- An artificial hand bends on this axle, 45 degrees each way, set by hand.
- Datum: the hand's middle plane; distances run along the axle.
- The palm's resin tongue fills -11 to 11, with a steel plate, 2 mm thick, on each side of it.
- Resin cheeks of the wrist carry the ends: from -13.2 to a shoulder at -18, and from 13.2 to 19, where a glued cap closes the bore.
- Bores: 6.03 mm in the resin, 6.1 mm in the plates.
- A 3 mm release rod must slide freely along the axle's centre.
- Worst load: 900 N across the axle, from 8 kg held with the arm out.
- Rain and sweat; one per hand, 200 hands a year.

The rod through the middle asks for a tube, and the bores ask for a smooth 6 mm outside. Ground, hard-drawn stainless 304 tube has both, so it is just cut to length, tumbled and passivated.

The length is 37 mm, from the shoulder at -18 to the cheek's outer face at 19. Shoulder and cap hold it endways, with no clip or cross pin.

The bore is 3.2 mm, 0.1 mm clear all round the rod. That leaves a 1.4 mm wall and a section of 20 mm². Each end carries about 450 N, so shear is 22 MPa. The lever runs from the middle of the longer cheek's seat, across the 2.2 mm gap, to the middle of the tongue's half: 2.9 + 2.2 + 5.5 = 10.6 mm. Bending is then 450 x 10.6 / 19.5 = 245 MPa. Annealed 304 yields at about 205 MPa and could stay bent, so the tube must be ordered hard-drawn, with a yield strength of at least 400 MPa.

The resin sets the other limit: 450 N on 6 x 4.8 mm is 16 MPa in the shorter cheek.

The part in build123d (millimetres):

```python
"""Wrist axle, drawn along Z; z = 0 is its end on the shoulder, at -18 from the hand's middle plane."""

from build123d import *

CUT = Mode.SUBTRACT
WRIST_CHEEK_Y = 19
AXLE_D = 6
AXLE_BORE = 3.2
AXLE_Y = (-18, WRIST_CHEEK_Y)
outside = AXLE_D
bore = AXLE_BORE
length = AXLE_Y[1] - AXLE_Y[0]
lead = 0

with BuildPart() as tube:
    with BuildSketch():
        Circle(outside / 2)
        Circle(bore / 2, mode=CUT)
    extrude(amount=length)
    if lead:
        chamfer(tube.faces().sort_by(Axis.Z)[-1].outer_wire().edges(), lead)

result = tube.part
```
